Job: join a drone's leg strut to its skid, for good. Take as datum the point where their axes cross, at right angles.

The skid is a carbon tube of 18 mm outside diameter that runs straight through. The strut is a carbon tube of 22 mm, and its end is 12 mm from the datum. Both are set in a jig at assembly, which fixes the strut's lean.

The skid's axis is 16 mm above the ground, and rubber caps at its ends, 166 mm either side, take the contact. This part should not touch down on flat ground. The worst landing is 3 g on the ends of both skids at once: 174 N straight up at one cap, with the strut leaning 24° from the vertical. It lives outdoors in wet grass and grit at 0 to 45 °C. Quantity: 240 a year.

The landing puts 174 × 166 = 29 N m into the joint, mostly in the plane of the two tubes. Crossing bores and gussets suit PA12 powder printing, and no tool is needed for 240 a year.

Both tubes are bonded, with 0.1 mm of gap all round for the glue. The skid's sleeve is 60 long and 23 across, tapering at its ends so that the stiffness does not stop abruptly on the thin tube. It clears the ground by 4.5 mm. The strut's socket is 28 across and reaches 40 from the skid's axis, which gives 28 mm of bond. A floor of 2.9 mm remains between the two bores.

The socket's ring alone has a section modulus of about 1,300 mm³, so the stress in it is near 22 MPa. Gussets 8 mm thick, blended at 14 mm radius, run along the skid on both sides and bring it lower where the strut ends.

The model, in build123d:

```python
"""Skid tee."""

from functools import cache
from math import radians, sin, tan
from build123d import *

ADD = Mode.ADD
CUT = Mode.SUBTRACT
UP = (0, 0, 1)
FORE = (0, 1, 0)
BOND_GAP = 0.1
SKID_D = 18
STRUT_D = 22
STRUT_SPAN = (12, 292)
TEE_HALF, TEE_TOP = 30, 40


def outline(points, plane=Plane.XY):
    """A face through corners (u, v) or (u, v, radius)."""
    corners, runs = [Vector(*p[:2]) for p in points], []
    for k, corner in enumerate(corners):
        r = points[k][2] if len(points[k]) > 2 else 0
        a, b = (corners[k - 1] - corner).normalized(), (corners[(k + 1) % len(corners)] - corner).normalized()
        half = radians(a.get_angle(b)) / 2
        runs.append([corner + a * (r / tan(half)), corner + (a + b).normalized() * (r / sin(half) - r), corner + b * (r / tan(half))] if r else [corner])
    edges = []
    for run, following in zip(runs, runs[1:] + runs[:1]):
        if len(run) == 3:
            edges.append(Edge.make_three_point_arc(*run))
        if (following[0] - run[-1]).length > 1e-5:
            edges.append(Edge.make_line(run[-1], following[0]))
    return plane * Face(Wire(edges))


def both_sides(half):
    return half + [(-p[0], *p[1:]) for p in reversed(half)]


def span(half, middle=0):
    return middle - half, middle + half


def slab(points, between, along="z", mode=ADD):
    """Extrudes an outline: (x, y) along z, (y, z) along x, or (x, z) along y."""
    low, high = sorted(between)
    plane = {"z": Plane.XY.offset(low), "x": Plane.YZ.offset(low), "y": Plane.XZ.offset(-high)}[along]
    return extrude(outline(points, plane), high - low, dir=plane.z_dir, mode=mode)


def turned(profile, along="z", mode=ADD):
    """Revolves corners (radius, place on the axis)."""
    plane, axis = {"z": (Plane.XZ, Axis.Z), "x": (Plane.YX, Axis.X), "y": (Plane.XY, Axis.Y)}[along]
    return revolve(outline(profile, plane), axis, mode=mode)


def posts(points, way, d, length, mode=ADD):
    add([Solid.make_cylinder(d / 2, length, Plane(p, z_dir=way)) for p in points], mode=mode)


def holes(points, way, d, depth):
    posts(points, way, d, depth, CUT)


@cache
def make_skid_tee():
    r, neck = SKID_D / 2 + 2.5, STRUT_D / 2 + 3
    with BuildPart() as tee:
        turned([(0, -TEE_HALF), (r - 1, -TEE_HALF), (r, 10 - TEE_HALF), (r, TEE_HALF - 10), (r - 1, TEE_HALF), (0, TEE_HALF)], "y")
        turned([(0, 0), (r - 0.5, 0), (neck, STRUT_SPAN[0] - 2), (neck, TEE_TOP - 8), (neck - 1.5, TEE_TOP), (0, TEE_TOP)])
        slab(both_sides([(neck - 3, TEE_TOP - 4), (neck + 2, r + 3, 14), (TEE_HALF - 2, r - 3), (TEE_HALF - 2, 0)]), span(4), "x")
        holes([(0, -TEE_HALF, 0)], FORE, SKID_D + 2 * BOND_GAP, 2 * TEE_HALF)
        holes([(0, 0, STRUT_SPAN[0])], UP, STRUT_D + 2 * BOND_GAP, TEE_TOP)
    return tee.part


result = make_skid_tee()
```
